In a motor's holding brake, springs press an 84 mm friction disc with 600 N against a fixed plate, which passes the full 14 N m on to a ribbed aluminium end shield behind it. The plate centres the brake in the shield's 110 mm bore and is fixed by three M4 screws on a 94 mm circle; on the same circle, 30 degrees before each screw, a spacer with a 5.9 mm nose 2 mm long and its own M4 pan-head screw ties it to the brake. A 40 mm bearing and a 44.7 mm toothed hub must pass through its middle, the friction needs a mean radius of at least 33 mm, and 20,000 are built a year.

It is a flat friction face with holes, so I cut it from S235 in a compound die and grind both faces.

- The outside is 109.7, a pilot with 0.15 a side in the 110 bore.
- The bore is 50. It clears the 44.7 hub, and with the 84 disc it sets the mean friction radius at (42 + 25) / 2 = 33.5.
- The thickness is 2.8. The spacers' noses are 2 long and end 0.8 below the back face, so the pan heads clamp the plate and not the noses. The ribbed shield backs it against the 600 N.
- Three 4.5 holes take the fixing screws, and each carries 14 / 0.047 / 3 = 99 N sideways, which clamping friction can hold.
- Three 6 mm holes locate the spacers.

The model, in FreeCAD:

```python
"""Counter plate. Its rim is the brake's pilot in the rear shield."""

import math
import FreeCAD as App
import Part
from FreeCAD import Vector

CLEARANCE = {3: 3.4, 4: 4.5, 6: 6.6}
SPIGOT_BORE = 110
BRAKE_PCD, BRAKE_STEP, BRAKE_SCREW_TURN = 94, 30, 45  # spacers, screws and springs share twelve stations on one circle
PLATE_T = 2.8
PLATE_BORE = 50
SPACER_SEAT_D = 6


def polar(radius, angle):
    return radius * math.cos(math.radians(angle)), radius * math.sin(math.radians(angle))


def circle_of(diameter, count, start=0):
    return [polar(diameter / 2, start + 360 * k / count) for k in range(count)]


BRAKE_SCREWS = circle_of(BRAKE_PCD, 3, BRAKE_SCREW_TURN)
SPACERS = circle_of(BRAKE_PCD, 3, BRAKE_SCREW_TURN - BRAKE_STEP)

plate = Part.makeCylinder((SPIGOT_BORE - 0.3) / 2, PLATE_T)
holes = [Part.makeCylinder(PLATE_BORE / 2, PLATE_T + 2, Vector(0, 0, -1))]
for x, y in BRAKE_SCREWS:
    holes.append(Part.makeCylinder(CLEARANCE[4] / 2, PLATE_T + 2, Vector(x, y, -1)))
for x, y in SPACERS:
    holes.append(Part.makeCylinder(SPACER_SEAT_D / 2, PLATE_T + 2, Vector(x, y, -1)))

result = plate.cut(holes)
Part.show(result)
```
